At the front end of a thin shaft in a robot's wrist, a gear passes the drive on to a parallel shaft, 42 mm away, at 1:1.

All positions are from the shaft's shoulder. The seat beyond it is 10.02 mm across and 12.4 mm long, with a 3 × 3 × 10 mm key. A plain thrust washer, 24 mm outside, lies behind the shoulder and needs a flat face to run against. Behind that, at −1.6 mm, turns another gear, 45 mm across, at a different speed. A fixed plate stands at 13.4 mm. The mating gear has 28 teeth of module 1.5 and 20°, from 2.4 to 12.4 mm.

Peak torque is 8 N m, in both directions, in oil. Backlash shows at the tool. Our shop can't grind teeth once they are hard. 1,500 a year.

The 1:1 ratio and the mating gear set 28 teeth of module 1.5, which makes the gear 45 mm across.

The difficulty is accuracy without flank grinding. Case-hardening would need a quench, which moves the teeth. So I start from 42CrMo4 bar that is already hardened and tempered to 330 HB, turn it, broach the keyway, hob the teeth, and gas-nitride them for a hard skin. The bore is ground last, true to the teeth, and pressed onto the shaft with 0.02 mm of interference.

The tooth force is 8 / 0.021 = 380 N. Over 10 mm of face that bends a tooth with about 380 / (10 × 1.5 × 0.35) = 72 MPa.

A hub 24 mm across and 2.4 mm long sits behind the teeth. It matches the thrust washer, and keeps the rim 4 mm from the gear behind. The front face ends flush with the shaft, 1 mm short of the fixed plate.

CAD program (FreeCAD, mm):

```python
"""Central shaft gear. Z runs forward along the shaft, whose shoulder is at z = 657.6."""

import math
import FreeCAD as App
import Part
from FreeCAD import Vector

# Involute teeth of 20 degrees from start to end along Z.
MODULE, TEETH, START, END = 1.5, 28, 660, 670
TIP = MODULE * (TEETH + 2)

# A DIN 6885 key on the +X side of a shaft of diameter d, sunk by depth.
KEY_D, KEY_WIDTH, KEY_HEIGHT, KEY_DEPTH = 10, 3, 3, 1.8
KEY_TOP = KEY_D / 2 - KEY_DEPTH + KEY_HEIGHT + 0.2

EDGE = 0.5
BACKLASH = 0.04
SHOULDER = 657.6
HUB_D = 24


def polar(radius, angle):
    return Vector(radius * math.cos(math.radians(angle)), radius * math.sin(math.radians(angle)), START)


def half_tooth(radius):
    """Half the angle that an involute tooth spans at a radius."""
    pitch, pressure = MODULE * TEETH / 2, math.radians(20)
    roll = math.acos(min(1, pitch * math.cos(pressure) / radius))
    thick = MODULE * math.pi / 2 - MODULE * BACKLASH / 2
    return math.degrees(thick / (2 * pitch) + math.tan(pressure) - pressure - math.tan(roll) + roll)


def toothed():
    """The face of a spur gear at its start, with a tooth on +X."""
    tip, root = TIP / 2, TIP / 2 - 2.25 * MODULE
    foot = MODULE * TEETH / 2 * math.cos(math.radians(20))
    flank = [(r, half_tooth(r)) for r in (foot, (foot + tip) / 2, tip)]
    step, edges = 360 / TEETH, []
    for k in range(TEETH):
        up = [polar(r, k * step - a) for r, a in flank]
        down = [polar(r, k * step + a) for r, a in reversed(flank)]
        gap = [
            down[-1],
            polar(root, k * step + flank[0][1]),
            polar(root, (k + 1) * step - flank[0][1]),
            polar(foot, (k + 1) * step - flank[0][1]),
        ]
        edges += [Part.Arc(*up).toShape(), Part.makeLine(up[-1], down[0]), Part.Arc(*down).toShape()]
        edges += [Part.makeLine(p, q) for p, q in zip(gap, gap[1:])]
    return Part.Face(Part.Wire(edges))


rim = toothed().extrude(Vector(0, 0, END - START))
hub = Part.makeCylinder(HUB_D / 2, START - SHOULDER, Vector(0, 0, SHOULDER))
bore = Part.makeCylinder(KEY_D / 2, END - SHOULDER, Vector(0, 0, SHOULDER))
wheel = rim.fuse(hub).removeSplitter().cut(bore)

# the hub's outer edge and both ends of the bore
rounds = [e for e in wheel.Edges if len(e.Vertexes) == 1 and abs(e.CenterOfMass.z - START) > 0.1]
wheel = wheel.makeChamfer(EDGE, rounds)

keyway = Part.makeBox(KEY_TOP, KEY_WIDTH, END - SHOULDER, Vector(0, -KEY_WIDTH / 2, SHOULDER))
result = wheel.cut(keyway)
Part.show(result)
```
